The main water pipe of a firefighting robot lies lengthwise between two hull walls. Its front end is bolted to a stiff cross-member, which takes the hoses' lengthwise pull. The rear needs a support that holds it up and sideways.

Datum: the floor, the centreline, and y rearward from the vehicle's origin. The pipe is 76.1 mm across, in stainless 304, with its axis 405 mm up on the centreline. The walls' inner faces are 420 mm apart. Each wall is 8 mm thick and has two 7 mm holes at y 258, 385 and 425 mm up, reached from outside. There is room from y 230 to 292 and from 350 to 500 mm up, but within 10 mm of the walls only up to 445 mm, as the ends of another cross-member hang down there.

When the robot turns across its hoses, the pipe pushes sideways here with about 4 kN. The support must become one unit with the pipe, and the unit is lowered in from above. It gets wet. 60 a year.

The support is to be welded to a stainless pipe, so it is stainless 304 too. One 6 mm sheet does the job: a cross plate 90 mm high, with both ends folded forward into wings along the hull walls. It is laser-cut and folded, and the four M6 threads are tapped after bending, so the bends don't pull them out of shape.

The pipe sits in a U-shaped notch 76.3 mm wide, open at the top. The stay is offered up from below and welded to the pipe's lower half, with 17 mm of sheet left underneath. Above the axis the notch's straight sides stand clear of the pipe.

A sideways push runs along the plate, where it is strong. If each wing takes half, 2 kN acts 27 mm from the screws and bends the wing with 54 N m. Beside its two threads 78 × 6 mm remains, so the stress is 115 MPa. The plate would be much weaker against a lengthwise pull, but the front mounting takes that.

The stay is 418 mm wide over its wings. At 420 mm it would be just as wide as the gap between the walls and have no play to be lowered in. Stainless shims between wings and walls, about 1 mm a side, fill the gap before the screws are tightened.

The part in build123d (millimetres):

```python
"""Pipe stay."""

from math import radians, tan
from build123d import *

HULL_X = 218
SIDE_T = 8
HULL_IN = HULL_X - SIDE_T
PIPE_D = 76.1
PIPE_Z = 405
STAY_Y, STAY_T, STAY_SCREWS = 288, 6, [(258, 385), (258, 425)]
STAY_X = HULL_IN - 1  # outer faces of the wings: play to lower the stay in, then filled with shims
X = Vector(1, 0, 0)
SIDE_VIEW = Plane.YZ  # sketch (y, z), extrude along x
FRONT_VIEW = Plane.XZ  # sketch (x, z), extrude toward the front
MIDDLE = [(0, 0)]


def corners(w, h):
    return [(a * w / 2, b * h / 2) for a, b in ((-1, -1), (1, -1), (1, 1), (-1, 1))]


def shifted(points, by, turn=0):
    return [tuple(Vector(p).rotate(Axis.Z, turn) + Vector(by))[:2] for p in points]


def outline(points):
    """A face through corners (x, y); a third number rounds the corner, or chamfers it if negative."""
    spots, ends, edges = [Vector(p[:2]) for p in points], [], []
    for k, (p, here) in enumerate(zip(points, spots)):
        back, on = (spots[k - 1] - here).normalized(), (spots[(k + 1) % len(spots)] - here).normalized()
        size = p[2] if len(p) > 2 else 0
        cut = size / tan(radians(back.get_angle(on) / 2)) if size > 0 else -size
        ends.append((here + back * cut, here + on * cut, size, -back))
    for (a, b, size, way), following in zip(ends, ends[1:] + ends[:1]):
        if size:
            edges.append(Edge.make_tangent_arc(a, way, b) if size > 0 else Edge.make_line(a, b))
        if (following[0] - b).length > 1e-6:
            edges.append(Edge.make_line(b, following[0]))
    return Face(Wire(edges))


def pad(face, z0, z1, on=Plane.XY, mode=Mode.ADD):
    """Extrudes a face, or a list of corners, from z0 to z1 above a plane."""
    face = outline(face) if isinstance(face, list) else face
    extrude(face.moved(on.offset(z0).location), amount=z1 - z0, dir=on.z_dir, mode=mode)


def block(w, h, z0, z1, r=0, at=MIDDLE, on=Plane.XY, mode=Mode.ADD):
    for place in at:
        pad([(*p, r) for p in shifted(corners(w, h), place)], z0, z1, on, mode)


def boss(d, z0, z1, at=MIDDLE, on=Plane.XY, mode=Mode.ADD):
    with Locations(*[on.location * Pos(x, y, (z0 + z1) / 2) for x, y in at]):
        Cylinder(d / 2, abs(z1 - z0), mode=mode)


def drill(d, z0, z1, at=MIDDLE, on=Plane.XY):
    boss(d, z0, z1, at, on, Mode.SUBTRACT)


def fold(facets, t, r, out):
    """Sheet of thickness t on flat facets, bent to radius r where two share an edge; it lies toward out of the first."""
    sides = lambda f: list(zip(f, f[1:] + f[:1]))
    normal = lambda f: sum((a.cross(b) for a, b in sides(f)), Vector()).normalized()
    facets, bends = [[Vector(p) for p in f] for f in facets], []
    if normal(facets[0]).dot(out) < 0:
        facets[0].reverse()
    for j, child in enumerate(facets[1:], 1):
        i, a, b = next((i, a, b) for i in range(j) for a, b in sides(facets[i]) if a in child and b in child)
        if (a, b) in sides(child):
            child.reverse()
        bends.append((i, j, a, (b - a).normalized()))
    normals, zones = [normal(f) for f in facets], []
    for i, j, a, along in bends:
        inward = {i: normals[i].cross(along), j: along.cross(normals[j])}
        angle = normals[i].get_angle(normals[j])
        reach = -r if normals[i].dot(inward[j]) < 0 else r + t
        setback = abs(reach) * tan(radians(angle / 2))
        for k, way in inward.items():
            kept = []
            for p, q in sides(facets[k]):
                u, v = (p - a).dot(way) - setback, (q - a).dot(way) - setback
                kept += [p] * (u > -1e-6) + ([p + (q - p) * (u / (u - v))] if min(u, v) < -1e-6 and max(u, v) > 1e-6 else [])
            facets[k] = kept
        zones.append((inward, angle, reach, setback))
    solids = [Solid.extrude(Face(Wire.make_polygon(f)), n * t) for f, n in zip(facets, normals)]
    for (i, j, a, along), (inward, angle, reach, setback) in zip(bends, zones):
        spans = [[(p - a).dot(along) for p in facets[k] if abs((p - a).dot(way) - setback) < 1e-5] for k, way in inward.items()]
        p, q = (a + inward[i] * setback + along * s for s in (max(map(min, spans)), min(map(max, spans))))
        edge = Face(Wire.make_polygon([p, q, q + normals[i] * t, p + normals[i] * t]))
        solids.append(Solid.revolve(edge, angle, Axis(p + normals[i] * reach, normals[i].cross(normals[j]))))
    add(solids)


plan = [(-STAY_X, STAY_Y - 45), (-STAY_X, STAY_Y), (STAY_X, STAY_Y), (STAY_X, STAY_Y - 45)]
low, high = PIPE_Z - 55, PIPE_Z + 35
with BuildPart() as stay:
    fold([[(*a, low), (*a, high), (*b, high), (*b, low)] for a, b in zip(plan, plan[1:])], STAY_T, 9, X)
    block(PIPE_D + 0.2, 2 * PIPE_D, -STAY_Y, STAY_T - STAY_Y, PIPE_D / 2 + 0.1, [(0, PIPE_Z + PIPE_D / 2)], FRONT_VIEW, Mode.SUBTRACT)
    drill(6, -HULL_IN, HULL_IN, STAY_SCREWS, SIDE_VIEW)

result = stay.part
```
